Moist air leaves the dryer through a short tube on its lid, to which the customer fits an elbow or a filter hose. We need the part that joins this tube to the lid.

All sizes are about the tube's axis. The tube is stainless, 101.6 mm outside with a 1.5 mm wall, and rises 29 mm from your part. Underneath lies a perforated screen, 1.21 mm thick and 150 mm across, and below that the lid, of 1.52 mm sheet with an opening of 98.6 mm. Four M5 hexagon bolts, 8 mm across flats, pass through everything on a 130 mm circle at 45° to the lid's split.

When the hinged half of the lid is open, it leans on the tube's upper rim with about 30 N. The air may reach 140 °C. The bore must not narrow the air's way. Make it for 800 dryers a year.

The tube needs a flat foot that clamps the screen to a thin lid. A ring laser-cut from 3.04 mm stainless 304 does this; it welds to the stainless tube and stands moist exhaust air.

Its bore is 98.6 mm, the same as the tube's and the lid's, so the air meets no step. The tube stands on the ring's inner edge and is welded there. The outside is 150 mm, like the screen's, which is therefore held over its whole rim.

The ring is twice as thick as the lid. The bolts are 130 × sin 45° = 92 mm apart, and between them the ring, not the lid, has to keep the joint flat. The open lid's 30 N acts at the tube's rim, within the ring's outline, and mostly presses the ring down on the lid.

The four holes are 5.5 mm. Between the bolt heads' corners and the tube there are 9.6 mm, so a socket spanner fits.

CAD program (build123d, mm):

```python
"""Exhaust flange."""

import math
from build123d import *

G11 = 3.04
CLEAR = {3: 3.4, 4: 4.5, 5: 5.5, 6: 6.6, 8: 9, 12: 12.5, 16: 16.4, 20: 20.4}  # clearance holes
EXHAUST_D = 101.6
EXHAUST_WALL = 1.5
EXHAUST_FLANGE, EXHAUST_SCREW_R = 150, 65
ADD = Mode.ADD
CUT = Mode.SUBTRACT


def polar(r, angle):
    return r * math.cos(math.radians(angle)), r * math.sin(math.radians(angle))


def circle_of(r, count, start=0, at=(0, 0)):
    """Places evenly spaced on a circle."""
    return [(at[0] + x, at[1] + y) for x, y in (polar(r, start + 360 * k / count) for k in range(count))]


def outline(points):
    """A sketch through corners (u, v) or (u, v, radius)."""
    runs = []
    for before, here, after in zip(points[-1:] + points[:-1], points, points[1:] + points[:1]):
        p = Vector(*here[:2])
        if len(here) > 2 and here[2]:
            a, b = (Vector(*before[:2]) - p).normalized(), (Vector(*after[:2]) - p).normalized()
            r, half = here[2], math.radians(a.get_angle(b)) / 2
            runs.append((p + a * (r / math.tan(half)), p + (a + b).normalized() * (r / math.sin(half) - r), p + b * (r / math.tan(half))))
        else:
            runs.append((p,))
    edges = []
    for run, following in zip(runs, runs[1:] + runs[:1]):
        if len(run) == 3:
            edges.append(Edge.make_three_point_arc(*run))
        if (following[0] - run[-1]).length > 1e-6:
            edges.append(Edge.make_line(run[-1], following[0]))
    return Face(Wire(edges))


def rounds(d, places, start, end, along="Z", mode=ADD):
    """Cylinders along X (places in y, z), Y (in x, z) or Z (in x, y)."""
    spot = {"X": lambda u, v: (start, u, v), "Y": lambda u, v: (u, start, v), "Z": lambda u, v: (u, v, start)}[along]
    way = [along == name for name in "XYZ"]
    with Locations(*[Plane(spot(*p), z_dir=way) for p in places]):
        Cylinder(d / 2, end - start, align=(Align.CENTER, Align.CENTER, Align.MIN), mode=mode)


def holes(d, places, start, end, along="Z"):
    rounds(d, places, start, end, along, CUT)


def turned(points, mode=ADD):
    """Revolves a section (r, z) about z."""
    revolve(Plane.XZ * outline(points), Axis.Z, mode=mode)


def wall(r0, r1, z0, z1):
    return [(r0, z0), (r1, z0), (r1, z1), (r0, z1)]


with BuildPart() as part:
    turned(wall(EXHAUST_D / 2 - EXHAUST_WALL, EXHAUST_FLANGE / 2, 0, G11))
    holes(CLEAR[5], circle_of(EXHAUST_SCREW_R, 4, 45), 0, G11)

result = part.part
```
